On one side a robot's wrist swings ±135° in a thin ball bearing, 70 × 90 × 10 mm, which sits on a hollow journal. Something must keep the inner ring from creeping off.

- The inner ring ends flush with the journal's end face. On its other side it rests against a shoulder 75 mm across.
- The outer ring floats sideways and must stay free, as must the bearing's seals.
- Journal end: a centring rim Ø51.7, 2 mm high, and six holes for M3 screws on a 63 mm circle. These screws also fix the journal to the wrist.
- Motor leads pass through the journal's 40 mm bore.
- Side force on the ring: about 100 N, from the friction of the floating ring.
- 300 a year.

A plain washer does this job, laser-cut from 4 mm mild steel.

Its outside is 75 mm, the same as the shoulder behind the bearing. The inner ring is therefore gripped over 2.5 mm on both sides, and seals and outer ring stay free. The 52 mm hole drops over the journal's rim with 0.3 mm of play. That centres the washer well enough.

Six 3.4 mm holes on the 63 mm circle let the journal's own screws hold it, so it needs no fasteners of its own. Their 5.5 mm heads reach from 57.5 to 68.5 mm across and sit wholly on the steel. At 100 N the load is trifling; the thickness serves to spread the screws' pressure.

The part in OpenSCAD (millimetres):

```openscad
// Bearing retainer.

$fn = 192;

CLEAR_3 = 3.4;
BEARING = [70, 90, 10];  // 61814
JOURNAL_PCD = 63;
JOURNAL_SHOULDER = BEARING[0] + 5;
RETAINER_BORE = 52;  // under the journal's screws; it shuts the bearing's inner ring in against the journal's shoulder
RETAINER_T = 4;

module ring(pcd, count, start = 0) {
    for (k = [0 : count - 1])
        rotate(start + 360 * k / count)
            translate([pcd / 2, 0])
                children();
}

module retainer() {
    linear_extrude(height = RETAINER_T)
        difference() {
            circle(d = JOURNAL_SHOULDER);
            circle(d = RETAINER_BORE);
            ring(JOURNAL_PCD, 6)
                circle(d = CLEAR_3);
        }
}

retainer();
```
